This piece closes a micro servo and hangs it in its frame. Heights from its rim, x from the case's centre.

- x = -5.4: ball bearing 8 x 2, underside z = 7.7, 68 N sideways. A 5 mm journal passes through; the horn needs all above z = 11.
- Below it a 9 mm wheel, z 2.2 to 4.8, with a lug of radius 4.92, 24 degrees wide, up to z = 7.5, pointing to -x at neutral. Stop it at 97 degrees each way, against 55 N.
- x = 0.3: 1 mm pin ending at z = 8.7, 50 N. Its gear, radius 4.5 to z = 2.0 and 1.8 to z = 4.95, must stay down.
- Frame: plate face z = 1.4, opening 23.5 x 12.5, two M2 screws 28 apart.
- Case below: tongues 0.6 high, outer faces y ±5.3, x ±10.75.
- Four 1.2 mm thread-forming screws, ±9.95, ±4.5, tips z = 3.8.
- Label, 10 x 4.8.

100,000 yearly.

Bearing, pin and stop all have to agree with each other, so one core forms the gear room, the bearing seat and the pin hole together. The cover is moulded in ABS and parted under its mounting tabs.

Only the bearing, the lug and the pin need height, so a narrow turret with a 0.92 mm wall rises over the first two, with a lobe for the pin. The bearing is pressed into a 7.96 mm seat; between lead-in and chamfer about 1.5 mm of its width bears fully, and 68 N over 8 x 1.5 mm is 5.7 MPa. Its shoulder is relieved to 7.1 mm, so it touches the outer ring only.

The stop is a thickening of the turret's wall on the lobe's side. Lug and shoulder meet on about 2 mm², which makes 27 MPa. The same thickening braces the pin's boss, and the boss's foot keeps the gear down.

The tabs are 1.9 mm thick, with 2.3 mm holes slotted out to the tip. The screws form their threads in 0.95 mm pilots in corner posts. A 0.1 mm recess takes the label.

The model, in build123d:

```python
"""Top cover."""

import math
from build123d import *

case_l, case_w, corner_r = 23, 12.1, 1.3
bottom_h, middle_h, top_h = 7.5, 10.8, 5.7
edge_r, seam_break = 0.35, 0.1
draft = 0.55
wall = 1.2
turret_wall = 0.92
deck_t = 1.1
room_r = 0.4
floor_r = 0.25
room_l, room_w = case_l - 2 * wall, case_w - 2 * wall
z_top = bottom_h + middle_h
tongue_t = 0.55
tongue_h = 0.6
tongue_play = 0.05
tongue_side = 16.6
tongue_end = 6.2
screw_x, screw_y = 9.95, 4.5
recess_h = 1.1
screw_hole, pilot_d, pilot_depth, post_r = 1.3, 0.95, 4.4, 1.5
screw_places = [(sx * screw_x, sy * screw_y) for sx in (-1, 1) for sy in (-1, 1)]
centres = 5.7
x_output = -5.4
x_pin = x_output + centres
tab_span, tab_w, tab_t, tab_z, tab_r = 32.4, 11.5, 1.9, 1.4, 0.8
mount_pitch, mount_d, mount_slot = 28, 2.3, 1.3  # micro servo mounting: two M2 screws at 28 mm
turret_r, lobe_r, turret_h = 5.95, 3.1, 3.6
cap_r, cap_h, boss_r, boss_h = 4.7, 1.4, 1.45, 1.2
blend_r, spline_hole = 0.25, 5.4
label_x, label_l, label_w, label_r, label_t = 7.5, 4.8, 10, 0.5, 0.1
label_margin = 0.1
module = 0.3
shift = 0.55
topping = 0.15
slow_wheel = 29
first_wheel_t, second_wheel_t, third_wheel_t, output_t = 1.0, 1.0, 1.7, 2.6
gear_gap, tip_room, end_play, lead_in = 0.2, 0.25, 0.05, 0.3
tooth_lead_h = 0.15
pin_d = 1.0
pin_l = 13.8
pin_play = 0.3
motor_l = 12
pin_boss_r = 1.45
board_t = 0.8
seat_roof = 0.9
pip_h = 0.1
z_board_seat = recess_h + seat_roof
z_board = z_board_seat + pip_h
z_motor = z_board + board_t
z_under_deck = z_motor + motor_l
z_deck = z_under_deck + deck_t
z_first = z_deck + gear_gap
z_second = z_first + first_wheel_t + gear_gap
z_third = z_second + second_wheel_t + gear_gap
z_output = z_third + third_wheel_t + gear_gap
z_pin = 13.2
third_gear_l = z_output + output_t + tooth_lead_h - z_third
bearing_w = 2
z_bearing = 26
seat_d = 7.96
seat_lead = 0.05
seat_relief = 7.1
relief_h = 0.1
travel, overtravel = 90, 7
lug_r = 4.92
lug_half_angle = 12
ON_BASE = (Align.CENTER, Align.CENTER, Align.MIN)


def level(z):
    return Plane.XY.offset(z)


def hanging(z):
    return Plane((0, 0, z), x_dir=(1, 0, 0), z_dir=(0, 0, -1))


def lean(height):
    """How far a drafted wall moves in over a height."""
    return height * math.tan(math.radians(draft))


def polar(r, angle):
    return (r * math.cos(angle), r * math.sin(angle))


def tip_d(teeth, shifted):
    """Outside diameter of a gear; pinions are topped to keep a land."""
    return module * (teeth + 2 + 2 * shifted - (2 * topping if shifted > 0 else 0))


def sector(r, middle, half_angle):
    """A slice of a circle about the origin; angles in degrees."""
    ends = [polar(r, math.radians(middle + side * half_angle)) for side in (-1, 0, 1)]
    with BuildSketch() as shape:
        with BuildLine():
            ThreePointArc(*ends)
            Polyline(ends[-1], (0, 0), ends[0])
        make_face()
    return shape.sketch


def corner_blocks(reach, r):
    """Four blocks that reach from outside the corners to so far inside the screws."""
    size = 8
    with BuildSketch() as blocks:
        with GridLocations(2 * (screw_x - reach) + size, 2 * (screw_y - reach) + size, 2, 2):
            RectangleRounded(size, size, r)
    return blocks.sketch


def room(depth, inset=0.0, reach=0.0, floor=True):
    """The inside of a case piece, from its mouth at z = 0 upward; with reach, between four corner posts."""
    with BuildPart() as hollow:
        with BuildSketch():
            RectangleRounded(room_l - 2 * inset, room_w - 2 * inset, room_r)
        extrude(amount=depth, taper=draft)
        if reach:
            root = reach + lean(depth)
            extrude(hanging(depth) * corner_blocks(root, root), amount=depth, taper=draft, mode=Mode.SUBTRACT)
        if floor:
            fillet(hollow.edges().group_by(Axis.Z)[-1], floor_r)
    return hollow.part


def tongues(inset, grow=0.0):
    """The four tongues that locate one case piece in the next; grown, their rebates."""
    with BuildSketch() as strips:
        with GridLocations(0, room_w - 2 * inset + tongue_t - 8 * grow, 1, 2):
            Rectangle(tongue_side + 8 * grow, tongue_t + 10 * grow)
        with GridLocations(room_l - 2 * inset + tongue_t - 8 * grow, 0, 2, 1):
            Rectangle(tongue_t + 10 * grow, tongue_end + 8 * grow)
    return strips.sketch


def turret_outline(inset=0.0):
    """The turret over the output gear and the lobe over the last pinion."""
    with BuildSketch() as outline:
        with Locations((x_output, 0)):
            Circle(turret_r - inset)
        with Locations((x_pin, 0)):
            Circle(lobe_r - inset)
        fillet(outline.vertices().filter_by(lambda v: abs(v.Y) > 1), 0.4 + inset)
    return outline.sketch


def root_blend(x, r, z):
    """The fillet round the foot of an upright cylinder on a flat of the cover."""
    with BuildPart() as ring:
        with BuildSketch(Plane.XZ):
            with Locations((x + r - 0.1, z)):
                Rectangle(blend_r + 0.1, blend_r, align=Align.MIN)
            with Locations((x + r + blend_r - 0.02, z + blend_r - 0.01)):
                Circle(blend_r, mode=Mode.SUBTRACT)
        revolve(axis=Axis((x, 0, 0), (0, 0, 1)))
    return ring.part


well_inset = lean(middle_h)

z_turret = top_h + turret_h
seat_low, seat_high = z_bearing - z_top, z_bearing + bearing_w - z_top
boss_low, pin_high = z_third + third_gear_l + 2 * end_play - z_top, z_pin + pin_l + pin_play - z_top
drafts = math.degrees(lean(z_bearing - z_output) / lug_r)  # the angle that the drafts of lug and shoulder give away
wheel_room_r = tip_d(slow_wheel, -shift) / 2 + 2 * tip_room
with BuildPart() as cover:
    # Skirt and body
    with BuildSketch(hanging(tab_z)):
        RectangleRounded(case_l, case_w, corner_r)
    extrude(amount=tab_z, taper=draft)
    chamfer(cover.edges().group_by(Axis.Z)[0], seam_break)
    with BuildSketch(level(tab_z)):
        RectangleRounded(case_l, case_w, corner_r)
    extrude(amount=top_h - tab_z, taper=draft)
    fillet(cover.edges().group_by(Axis.Z)[-1], edge_r)

    # Mounting tabs with open holes
    with BuildPart() as tabs:
        with BuildSketch(level(tab_z)):
            RectangleRounded(tab_span, tab_w, tab_r)
        extrude(amount=tab_t, taper=draft)
        with BuildSketch(level(tab_z)):
            with GridLocations(mount_pitch, 0, 2, 1):
                Circle(mount_d / 2)
            with GridLocations(tab_span, 0, 2, 1):
                Rectangle(tab_span - mount_pitch, mount_slot)
        extrude(amount=tab_t, mode=Mode.SUBTRACT)
        fillet(tabs.edges().filter_by(lambda e: abs(abs(e.center().Y) - mount_slot / 2) < 0.01 and abs(e.center().Z - tab_z - tab_t / 2) < 0.01), 0.35)
        fillet(tabs.edges().group_by(Axis.Z)[-1], 0.2)

    # Turret and lobe, bearing cap and pin boss
    with BuildPart() as turret:
        extrude(level(top_h - 2 * edge_r) * turret_outline(), amount=turret_h + 2 * edge_r, taper=draft)
        fillet(turret.edges().group_by(Axis.Z)[-1], blend_r)
    for x, r, h in ((x_output, cap_r, cap_h), (x_pin, boss_r, boss_h)):
        with BuildPart() as cap:
            with Locations((x, 0, z_turret)):
                Cone(r, r - lean(h), h, align=ON_BASE)
            fillet(cap.edges().group_by(Axis.Z)[-1], blend_r)
        add(root_blend(x, r, z_turret))
    with BuildPart():
        add([root_blend(x_output, turret_r, top_h), root_blend(x_pin, lobe_r, top_h)])
        Box(case_l - 2 * edge_r - 0.2, case_w - 2 * edge_r - 0.2, 2 * top_h, align=ON_BASE, mode=Mode.INTERSECT)

    # Recess for the label
    with BuildSketch(level(top_h)):
        with Locations((label_x, 0)):
            RectangleRounded(label_l + 2 * label_margin, label_w + 2 * label_margin, label_r + label_margin)
    extrude(amount=-label_t, mode=Mode.SUBTRACT)

    # Gear room and rebates; the walls are relieved round the wheels
    add(room(top_h - wall, 0, post_r), mode=Mode.SUBTRACT)
    extrude(tongues(well_inset, tongue_play), amount=tongue_h + 0.1, mode=Mode.SUBTRACT)
    extrude(turret_outline(turret_wall - lean(top_h - wall)), amount=seat_low, taper=draft, mode=Mode.SUBTRACT)
    with Locations((x_pin, 0, 0)):
        Cone(wheel_room_r + lean(top_h - wall), wheel_room_r, top_h - wall, align=ON_BASE, mode=Mode.SUBTRACT)

    # The stop shoulder thickens the turret's wall on the lobe's side, and braces the boss that holds the gear pin and keeps the third gear down
    with BuildSketch(hanging(seat_low)):
        with Locations((x_output, 0)):
            add(sector(turret_r - turret_wall / 2, 0, 180 - travel - overtravel - lug_half_angle + drafts))
            Circle(seat_d / 2 + seat_lead, mode=Mode.SUBTRACT)
    extrude(amount=seat_low - boss_low, taper=draft)
    with Locations((x_pin, 0, boss_low)):
        Cone(pin_boss_r, pin_boss_r + lean(seat_low - boss_low), seat_low - boss_low, align=ON_BASE)

    # Bearing seat, whose shoulder touches the outer ring only
    with BuildSketch(Plane.XZ):
        with Locations((x_output, 0)):
            Polygon((0, seat_low), (seat_d / 2 + seat_lead, seat_low), (seat_d / 2, seat_low + 0.3), (seat_d / 2, seat_high), (seat_relief / 2, seat_high),
                    (seat_relief / 2, seat_high + relief_h), (spline_hole / 2, seat_high + relief_h), (spline_hole / 2, z_turret + cap_h), (0, z_turret + cap_h), align=None)
    revolve(axis=Axis((x_output, 0, 0), (0, 0, 1)), mode=Mode.SUBTRACT)

    # Pin hole and screw pilots, each with a lead-in
    with Locations((x_pin, 0, boss_low)):
        Cylinder(pin_d / 2 + 0.01, pin_high - boss_low, align=ON_BASE, mode=Mode.SUBTRACT)
        Cone(pin_d / 2 + 0.2, pin_d / 2, lead_in, align=ON_BASE, mode=Mode.SUBTRACT)
    with Locations(screw_places):
        Cone(pilot_d / 2, pilot_d / 2 - lean(pilot_depth), pilot_depth, align=ON_BASE, mode=Mode.SUBTRACT)
        Cone(screw_hole / 2, pilot_d / 2 - 0.05, 0.4, align=ON_BASE, mode=Mode.SUBTRACT)

result = cover.part
```
